A small quartz glass trough goes into a tube furnace and has to come out again at arm's length. Design the piece on its end that a hooked rod catches.

Datum: the outer face of the trough's flat, upright end wall, 2 mm thick. Your piece joins it at a point 5 mm below the rim, midway across. The flat reaches 13 mm from the middle of the rim. Nothing may stand above the rim, and there are 35 mm of free length outward from the wall.

Hooks are 3 to 6 mm thick and come down from above. They pull straight away from the wall with up to 10 N. Someone will also lift the full trough level by this piece: 1.3 N, acting 57.5 mm inboard of the datum face.

It sees 1100 °C in long service and 1200 °C for short runs, oxygen and high vacuum, and must trap no gas. The work is done by glassblowers with hand torches, for 1,000 pieces a year.

Joined to quartz and heated to as much as 1200 °C, the piece has to be quartz too, or the joint would crack as it cools.

A level ring lets the hook drop in. I take a slice of 16 × 2.5 mm tube, 4 mm high, because it has no joint of its own. Its 11 mm hole gives a 6 mm hook 5 mm of play. The edges are fire-polished to 0.8 mm.

The ring stands 1 mm off the wall, so the flame can reach in. One dab of quartz rod bridges the gap as a neck 7 mm across. It laps over the ring and ends 0.2 mm short of the hole. At the wall it flares to 8.6 mm, which avoids a notch and stays 0.7 mm under the rim.

The 10 N pull bends the ring to about 6 MPa. A level lift puts 1.3 × 58.5 = 76 N·mm on the neck, or 76 / 33.7 = 2.3 MPa, and 1.3 × 66.5 / 11.5 = 7.5 MPa on the ring's two sides, against a strength of 48 MPa.

CAD program (OpenSCAD, mm):

```openscad
// Pull ring. Origin in the middle of the ring, neck toward -x.

$fn = 96;

RING_D = 16;
RING_WALL = 2.5;
RING_H = 4;
RING_EDGE_R = 0.8;  // fire-polished
RING_REACH = 9;  // from the end wall to the ring's axis
NECK_D = 7;
FLARE_R = 0.8;
FLARE_D = NECK_D + 2 * FLARE_R;
NECK_L = 3.3;
BEAD_R = 2;

// points of an arc about c, from angle a to angle b
function arc(c, r, a, b, n = 24) =
    [for (i = [0 : n]) c + r * [cos(a + (b - a) * i / n), sin(a + (b - a) * i / n)]];

module ring() {
    rotate_extrude()
        translate([(RING_D - RING_WALL) / 2, 0])
            offset(r = RING_EDGE_R)
                offset(delta = -RING_EDGE_R)
                    square([RING_WALL, RING_H], center = true);
}

// Stands on the end wall, along +z: flare at the foot, bead at the top
module neck() {
    rotate_extrude()
        polygon(concat(
            [[0, 0]],
            arc([FLARE_D / 2, FLARE_R], FLARE_R, 270, 180),
            arc([NECK_D / 2 - BEAD_R, NECK_L - BEAD_R], BEAD_R, 0, 90),
            [[0, NECK_L]]
        ));
}

union() {
    ring();
    translate([-RING_REACH, 0, 0])
        rotate([0, 90, 0])
            neck();
}
```
